- Marks the four positions of a load switch's handle on a transformer panel, for a worker who turns it with an insulated stick.
- Datum: the switch's axis and the panel's outer face.
- The positions lie 90° apart, the first straight up.
- Seen from the front, the handle joins feed A, feed B and the transformer when it points up, feed A and the transformer when it points left, both feeds when it points down, and feed B and the transformer when it points right.
- The shaft's sleeve, M30 × 2, stands 13 mm out of the panel. Its lock nut, 46 mm across flats and 8 mm thick, goes on over the dial.
- The handle turns with its back 13.5 mm out. Its lever is 30 mm wide and reaches past 90 mm.
- A 10 mm pin sticks out of the panel 80 mm below the axis.
- The dial is welded to the panel, before that is painted.
- The marks must last as long as the substation, in a ventilated outdoor cabinet at −25 to 40 °C, and bear wiping.
- 300 a year, without a press tool of its own.

Marks that must outlast paint and wiping are best cut into the metal.

- **Material and process:** stainless steel 304 needs no coating that could fill the marks. A laser cuts the disc and engraves it, so 300 a year need no tool.
- **Thickness:** 3 mm. With the 8 mm nut it takes up 11 of the sleeve's 13 mm, so 2 mm of the sleeve still shows.
- **Diameter:** 125 mm. The marks lie well outside the nut, whose corners reach 27 mm from the axis, and the edge stays 12.5 mm from the pin below.
- **Hole:** 30.5 mm, to slip over the sleeve's thread.
- **Fixing:** short welds at the rim, between the lines, keep the dial from turning under the lock nut. Its lower line is first set toward the pin below. The dial is masked while the panel is painted, so that the marks stay clean.
- **Marks:** four radial lines, 9 mm long, 2 mm wide and 0.3 mm deep, ending 2 mm inside the rim. The lever covers the line at which it stands. The other three stay uncovered, to show whether it stands square. The worker sees them from the end of a 2 m stick, where the eye resolves about 0.6 mm. A line 0.4 mm wide could be lost there; 2 mm is over three times what the eye needs.
- **Missing legend:** the lines don't say what each position joins, so a worker could take a live feed or transformer for a disconnected one. A name at each line would be hidden just when the lever points to it. The panel's designer is therefore asked for an engraved plate, 180 mm wide and 90 mm high, that names what each position joins, in four rows of letters 10 mm high. Its middle lies 230 mm to the left of the switch's axis and 50 mm below it. Its near edge is then 140 mm to the left of the axis, 23 mm clear of the handle, whose eye reaches 117 mm. The plate must be in place before the switch is used.

The model, in CadQuery:

```python
"""Switch dial."""

import cadquery as cq

SLEEVE_D = 30
DIAL_D = 125
DIAL_T = 3
TICK = (2, 9, 0.3)

ticks = (
    cq.Workplane("XY", origin=(0, 0, DIAL_T))
    .polarArray(DIAL_D / 2 - TICK[1] / 2 - 2, 0, 360, 4)
    .rect(TICK[1], TICK[0])
    .extrude(-TICK[2])
)

result = (
    cq.Workplane("XY")
    .circle(DIAL_D / 2)
    .circle(SLEEVE_D / 2 + 0.25)
    .extrude(DIAL_T)
    .cut(ticks)
)
```
